Spray must not get past a power connector into the hood of a motor rated IP65. The hood's pocket is 32 by 16 mm at its mouth, with corners of 3.2 mm, and narrows inward with a draft of 2.5° on each wall. The connector's tail, 27.2 by 11.2 mm, stands 3 mm into it on the same centre, and the connector's flange covers the mouth. The seal sits on the tail and is pushed in with it by hand, then two screws draw the flange down. The casting reaches about 115 °C in continuous duty. The yearly need is 20,000, one for each motor.

The gap between tail and pocket is 2.4 mm all round at the mouth, and 2.31 mm where the ring ends, 2 mm in. A flat ring with a web of 3 mm fills it with a squeeze of 0.6 to 0.69 mm, or 20 to 23 %, which seals sideways and doesn't depend on how hard the flange is screwed down.

The squeeze is shared. The outside is 32.6 by 16.6 mm, 0.3 mm over the pocket's mouth on each side. The opening is 26.6 by 10.6 mm, so the ring stretches onto the tail and stays there while the connector is pushed in. At 2 mm thick it is shorter than the 3 mm tail, which supports it over its whole depth.

A plain outline of constant thickness needs no mould: it is cut from sheet on a steel-rule die. HNBR keeps its spring at 115 °C, where plain nitrile would harden.

The model, in FreeCAD:

```python
"""Connector gasket. Sits on the power connector's tail, and seals in the mouth of the hood."""

import FreeCAD as App
import Part
from FreeCAD import Vector

SOCKET_W = 32
SOCKET_H = 16
SOCKET_R = 3.2
GASKET_WEB, GASKET_T, GASKET_SQUEEZE = 3, 2, 0.3  # pressed in by so much outside and inside


def oblong(width, height, radius, thickness):
    block = Part.makeBox(width, height, thickness, Vector(-width / 2, -height / 2, 0))
    corners = [e for e in block.Edges if e.BoundBox.ZLength > thickness / 2]
    return block.makeFillet(radius, corners)


def socket_block(inset):
    return oblong(SOCKET_W - 2 * inset, SOCKET_H - 2 * inset, SOCKET_R - inset, GASKET_T)


gasket = socket_block(-GASKET_SQUEEZE).cut(socket_block(GASKET_WEB - GASKET_SQUEEZE))

result = gasket
Part.show(result)
```
